Two 4 mm aluminium plates with matching nests hold metal blanks upright on a robot's deck. Something has to keep the plates 35 mm apart at six places.

At each place both plates have a 4.5 mm hole on the same axis. An M4 screw goes down through the upper plate, the spacer and the lower plate into a nut in the deck, and is tightened to about 3 kN. The nearest nest edge is 26 mm from that axis.

Blanks get dropped in by hand and by the arm, with chips and coolant about. The upper plate must sit level, so all six have to match in length. That makes 600 a year.

This is a plain sleeve in compression. Its bore is 4.5 mm, the same as the plates' holes, so the M4 screw lines up all three. An outside of 8 mm, with chamfers of 0.3 mm outside and 0.2 mm in the bore, leaves 24 mm² of end face. At 3 kN that is 124 MPa, well below the 276 at which 6061-T6 yields. There would be room for a thicker post, but nothing asks for one.

Aluminium matches the plates and doesn't rust in coolant. The post is drilled and turned from 8 mm bar, so its outside needs no cut. A second chucking faces it to 35 mm against a stop, which makes the lengths match. The chamfers remove burrs that would hold a plate off its seat. Chamfers on the outside alone would miss the burrs that drilling and facing leave at the bore's edges, so both ends of the bore have one too. Those two take only 3 mm² from each end face.

The model, in OpenSCAD:

```openscad
// Rack post.

$fn = 96;

CLEAR_4 = 4.5;
RACK_GAP = 35;
RACK_POST_D = 8;
BORE_CHAMFER = 0.2;
RIM_CHAMFER = 0.3;

module post() {
    r_in = CLEAR_4 / 2;
    r_out = RACK_POST_D / 2;

    rotate_extrude()
        polygon([
            [r_in + BORE_CHAMFER, 0],
            [r_out - RIM_CHAMFER, 0],
            [r_out, RIM_CHAMFER],
            [r_out, RACK_GAP - RIM_CHAMFER],
            [r_out - RIM_CHAMFER, RACK_GAP],
            [r_in + BORE_CHAMFER, RACK_GAP],
            [r_in, RACK_GAP - BORE_CHAMFER],
            [r_in, BORE_CHAMFER]
        ]);
}

post();
```
